The left track of a field robot needs a cover over its top run to catch mud, 20 a year, which also carries a beacon and an emergency stop box. Measured back from the sprocket's axis and up from the ground, the 152 mm wide track peaks at 647 mm high at 0, 616 at 755 and 348 at 1,380; sideways from the track's middle, a motor mount begins 110 mm inboard (from 723 mm high upward, its flange and the motor reach out to 87 mm) and the next bed 100 mm outboard, and a 5 mm aluminium rib welded under the inner edge takes the load to the chassis. The beacon stands 80 mm ahead of the axis and 44 mm outboard, on two M6 screws 56 mm apart across the machine; the stop box stands 730 mm back and 22 mm inboard, on two M6 screws 76 mm apart lengthwise, and is pushed with up to 200 N.

One strip with one fold can follow this track: nearly level from the sprocket to the second peak, then falling toward the rear. The fold is about 15 degrees, with an 8 mm inside radius. The underside clears the track by 41 mm over the sprocket and 31 mm at the second peak, which is the tightest place.

The strip is 195 mm wide, from 107 mm inboard to 88 mm outboard, so it covers the track's full width, clears the motor mount, passing 30 mm under its flange, and stays off the next bed. It hangs from its inner edge only, so I make it of 5 mm 5052 aluminium, which folds well, welds to the rib and can stay bare. A 200 N push on the stop box bends it by about 16 N m, a small load for that thickness. Four 6.6 mm holes take the screws from below, and the two outer corners are rounded to 10 mm.

CAD program (FreeCAD, mm):

```python
"""Left fender, in the robot's own frame: the front is -x, the left side -y.
The sprocket's axis lies at x = -685, the track's middle at y = -762 and the ground at z = 0."""

import math
import FreeCAD as App
import Part
from FreeCAD import Vector

FENDER_T, FENDER_R, FENDER_CORNER, FENDER_Y = 5, 8, 10, (655, 850)
FENDER_LINE = [(-805, 695), (110, 645), (815, 413)]  # underside
BEACON = (-765, 806)
BEACON_SCREW_R = 28
STOP_BOX = (45, 740)
STOP_SCREW = 38
CLEAR = {3: 3.4, 4: 4.5, 5: 5.5, 6: 6.6, 8: 9, 10: 11, 12: 13.5}
Y = Vector(0, 1, 0)


def both(half):
    return (-half, half)


def folded(line, span, t, r):
    """Sheet of thickness t on top of a line in XZ, bent down at its middle point with the inside radius r.
    span: where its two edges lie across the line, toward -y."""
    start, corner, end = [Vector(x, -span[1], z) for x, z in line]
    way_a, way_b = (corner - start).normalize(), (end - corner).normalize()
    up_a, up_b = way_a.cross(Y), way_b.cross(Y)
    back = r * math.tan(way_a.getAngle(way_b) / 2)
    a, b = corner - way_a * back, corner + way_b * back
    centre = a - up_a * r
    middle = (up_a + up_b).normalize()
    profile = Part.Wire([
        Part.makeLine(start, a),
        Part.Arc(a, centre + middle * r, b).toShape(),
        Part.makeLine(b, end),
        Part.makeLine(end, end + up_b * t),
        Part.makeLine(end + up_b * t, b + up_b * t),
        Part.Arc(b + up_b * t, centre + middle * (r + t), a + up_a * t).toShape(),
        Part.makeLine(a + up_a * t, start + up_a * t),
        Part.makeLine(start + up_a * t, start),
    ])
    return Part.Face(profile).extrude(Y * (span[1] - span[0]))


def on_fender(x, y):
    """The plane of the fender's top, with its origin over x on the front leg."""
    (x0, z0), (x1, z1) = FENDER_LINE[:2]
    way = Vector(x1 - x0, 0, z1 - z0).normalize()
    up = way.cross(Y)
    origin = Vector(x, y, z0 + (x - x0) * way.z / way.x) + up * FENDER_T
    return App.Placement(origin, App.Rotation(way, Y, up, "XZY"))


def fender_screws():
    """Where the screws that hold beacon and stop box pass the fender's top."""
    beacon, box = on_fender(BEACON[0], -BEACON[1]), on_fender(STOP_BOX[0], -STOP_BOX[1])
    return [beacon.multVec(Vector(0, y, 0)) for y in both(BEACON_SCREW_R)] + [box.multVec(Vector(x, 0, 0)) for x in both(STOP_SCREW)]


fender = folded(FENDER_LINE, FENDER_Y, FENDER_T, FENDER_R)
outer = sorted(
    [e for e in fender.Edges if abs(e.CenterOfMass.y + FENDER_Y[1]) < 0.01],
    key=lambda e: e.CenterOfMass.x,
)
fender = fender.makeFillet(FENDER_CORNER, [outer[0], outer[-1]])
up = on_fender(0, 0).Rotation.multVec(Vector(0, 0, 1))
for point in fender_screws():
    fender = fender.cut(Part.makeCylinder(CLEAR[6] / 2, 2 * FENDER_T, point + up, -up))

result = fender
Part.show(result)
```
